Two light swing arms on a drill rig turn on upright posts, and a disc spring brakes each of them. Something has to hold that spring down.

Requirements, with the post's flat top as datum:

- Post: 24.9 mm across, with an M12 thread in its middle.
- Spring round the post: 50 mm outside, 25.4 inside. Its upper side is level with the post's top when it is compressed as intended.
- The spring then pushes up with about 4.6 kN, in the worst case at its outer edge.
- One M12 hexagon bolt clamps the part on the post.
- The arm turns beneath it through 90°, by hand.
- Nothing stands above or beside it.
- Rain and dust.

Eighty a year are needed.

A flat disc is enough, because the post's top sets the height and the bolt only has to clamp. Thickness is the one real decision.

The spring lifts at a radius of 25 mm and the bolt's head, 18 mm across flats, holds the disc down at 9. That bends the disc with 4,600 × 16 / (2π × 9) = 1,302 N mm for each millimetre round the head's edge. At 6 mm thick the stress is 217 MPa, within the 355 of S355; at 3 mm it would be about 870, far beyond it, and the disc would dish and let the spring relax.

The diameter is 54 mm, 2 mm beyond the spring all round, so its edge always bears even when it sits off centre. The hole is 13.5 mm for the M12 bolt.

The disc is laser-cut from S355 plate and zinc plated. Both faces stay as rolled, so it can go on either way up.

CAD program (FreeCAD, mm):

```python
"""Pivot cap."""

import FreeCAD as App
import Part
from FreeCAD import Vector

CLEAR = {5: 5.5, 6: 6.6, 8: 9, 10: 11, 12: 13.5, 16: 17.5, 20: 22}
KEEPER_M = 12
cap_d = 54
cap_t = 6


def make_washer(outside, inside, t):
    disc = Part.makeCylinder(outside / 2, t)
    hole = Part.makeCylinder(inside / 2, t + 2, Vector(0, 0, -1))
    return disc.cut(hole)


result = make_washer(cap_d, CLEAR[KEEPER_M], cap_t)
Part.show(result)
```
